A drone's arm folds at a hinge, and this sleeve locks it straight. It is worked by a bare or gloved hand, in dust. Let x run outward along the arm from the hinge's end faces.

On the body side there is an M38 x 1.5 male thread from x -16.6 to -9, an O-ring of 1.5 mm cord in a 35.6 mm groove at x -17.5, and a block from x -19 inward. On the arm side a 36 mm barrel ends at x 20 in a 45° shoulder down to 34 mm. A 43 mm collar begins at x 59. Slid back against it, the sleeve must leave everything up to x 10 free. A red marker ring, 38.5 mm bore and 7 mm long, sits on its outer end.

Rotor thrust bends the joint with 31 N m. Quantity: 240 a year.

Screw, shoulder and grip are all round, so the sleeve is turned from 6061. It works as a union nut: its thread pulls on the body side while an inner 45° cone pulls the arm's shoulder in, which draws the end faces together.

It is 45.5 mm long. Against the collar its mouth stands at x 13.5, clear of the hinge. The threads overlap by 7 mm, so five turns of 1.5 mm free it.

The outside is 40.5 mm, which leaves 1.25 mm of wall over the thread. Even if the sleeve took the 31 N m alone, that section would see 31,000 / 1,467 mm³ = 21 MPa.

The mouth is bored to 38.1 mm over the first 2.5 mm. It squeezes the O-ring by about 0.25 mm, which keeps dust out and adds drag against loosening. The outer end is stepped down to 38.44 mm for the marker ring.

Four grooves 0.5 mm deep run round the outside. They help a hand to slide the sleeve but not to turn it, and with them alone a dusty glove can slip before the lock is tight. So a straight knurl of 1 mm pitch crosses them. It is cut on the same lathe, from the marker ring's step, where the wheel can start, to 13 mm from the mouth. At 0.5 mm deep its 90° grooves would meet in sharp edges; at 0.4 mm they leave crests 0.2 mm wide, which suit a bare hand too. Over the 36.5 mm bore the knurl leaves 1.6 mm of wall and the four grooves 1.5 mm, both more than there is over the thread.

The part in CadQuery (millimetres):

```python
"""Lock sleeve. z = 0 is its mouth, which stands at x -18.5 when locked; z runs outward, as x does."""

import cadquery as cq

BARREL_D, SHOULDER_X, SOCKET_D = 36, 20, 34
LOCK_D = 38
LOCK_PITCH = 1.5
SLEEVE_D, SLEEVE_X, SLEEVE_L, SLEEVE_THREAD = 40.5, -18.5, 45.5, (2.5, 12)
RING_BORE = 38.5
RING_L = 7
KNURL_START, KNURL_GROOVES, KNURL_DEPTH = 13, 127, 0.4  # 1 mm pitch round 40.5 mm


def sleeve_profile():
    """A union nut: five turns on the body side's thread draw the arm's shoulder in, and the hinge's faces together. Its mouth closes over the O-ring."""
    r, fit, crest, lip, (start, end) = SLEEVE_D / 2, RING_BORE / 2 - 0.03, LOCK_D / 2, SOCKET_D / 2 + 0.1, SLEEVE_THREAD
    mouth, bore, cone = crest + 0.05, crest - LOCK_PITCH / 2, SHOULDER_X - SLEEVE_X + BARREL_D / 2
    grips = [p for z in (14, 20, 26, 32) for p in ((r, z), (r - 0.5, z), (r - 0.5, z + 2), (r, z + 2))]
    return [(mouth + 0.3, 0), (r - 0.3, 0), (r, 0.3), *grips, (r, SLEEVE_L - RING_L), (fit, SLEEVE_L - RING_L), (fit, SLEEVE_L - 0.4), (fit - 0.25, SLEEVE_L),
            (lip + 0.3, SLEEVE_L), (lip, SLEEVE_L - 0.3), (lip, cone - lip), (bore, cone - bore), (bore, end), (crest, end), (crest, start), (mouth, start), (mouth, 0.3)]


sleeve = cq.Workplane("XZ").polyline(sleeve_profile()).close().revolve(360, (0, 0, 0), (0, 1, 0))

# straight knurl, for turning; its 90 degree grooves run out over the ring's seat
groove = [(-KNURL_DEPTH, 0), (0.05, -KNURL_DEPTH - 0.05), (0.05, KNURL_DEPTH + 0.05), (-KNURL_DEPTH, 0)]
knurl = cq.Sketch().parray(SLEEVE_D / 2, 0, 360, KNURL_GROOVES).polygon(groove)
grooves = cq.Workplane("XY").workplane(offset=KNURL_START).placeSketch(knurl).extrude(SLEEVE_L - KNURL_START)

result = sleeve.cut(grooves)
```
